Please close the outer end of a drone's arm tube. The tube is carbon, 25 mm outside and 23 mm inside, cut square, and that cut end is your datum. Three motor leads in one 4.5 mm sleeve come out through the end, then loop up and back to a motor above the tube. They must not chafe on the cut carbon, and the loop has to stay free to move a little. The motor's mount stops 4 mm inboard of the datum. The motor overhangs the datum by 4.5 mm, from 20 mm above the tube's axis, and the propeller turns 66 mm above it. There is no load beyond motor vibration and the odd knock in transport. It lives outdoors in sun and rain. Eight go on each aircraft, 480 a year.

At 480 a year a round plug is cheaper to turn from bar than to mould, so every surface is a lathe cut. ASA stands up to sunlight and does not conduct.

A spigot 22.9 mm across and 12 mm long enters the tube, with 0.05 mm all round for adhesive. The head is 30 mm across, so it covers the cut edge and stands 2.5 mm proud of the tube to take knocks. It is 11 mm long, with a sloped outer edge.

Inside, a 20 mm bore runs to within 4 mm of the outer face, which keeps the piece light and gives the leads room to bend. They leave through a central 10 mm hole, more than twice the width of their sleeve, so the loop can shift without being pinched. Sharp corners at the edges of this hole could wear through the sleeve as the motor shakes it, so both edges are rounded to a 1 mm radius on the lathe.

The part in CadQuery (millimetres):

```python
"""Arm end cap."""

import cadquery as cq

ARM_BORE = 23
END_CAP_D = 30
END_CAP_L = 11
PLUG_SPIGOT = 12
LEAD_HOLE_D = 10
LEAD_ROUND = 1  # on both edges of the lead hole, to spare the sleeve


def half_section(outside, bore):
    """The sketch of a turned piece, from its (diameter, z) corners outside and inside, both from the bottom up."""
    points = [(d / 2, z) for d, z in [*outside, *reversed(bore)]]
    return cq.Workplane("XZ").polyline(points).close()


def lathe_piece(outside, bore):
    return half_section(outside, bore).revolve(360, (0, 0), (0, 1))


def plug_profile(bore, head, length, hole):
    spigot = bore - 0.1
    outside = [
        (spigot - 1, -PLUG_SPIGOT),
        (spigot, 0.5 - PLUG_SPIGOT),
        (spigot, 0),
        (head - 1, 0),
        (head, 0.5),
        (head, length - 2),
        (head - 4, length),
    ]
    inside = [
        (bore - 3, -PLUG_SPIGOT),
        (bore - 3, length - 4),
        (hole, length - 4),
        (hole, length),
    ]
    return outside, inside


END_CAP = plug_profile(ARM_BORE, END_CAP_D, END_CAP_L, LEAD_HOLE_D)


def make_arm_end_cap():
    cap = lathe_piece(*END_CAP)
    return cap.edges(cq.selectors.RadiusNthSelector(0)).fillet(LEAD_ROUND)


result = make_arm_end_cap()
```
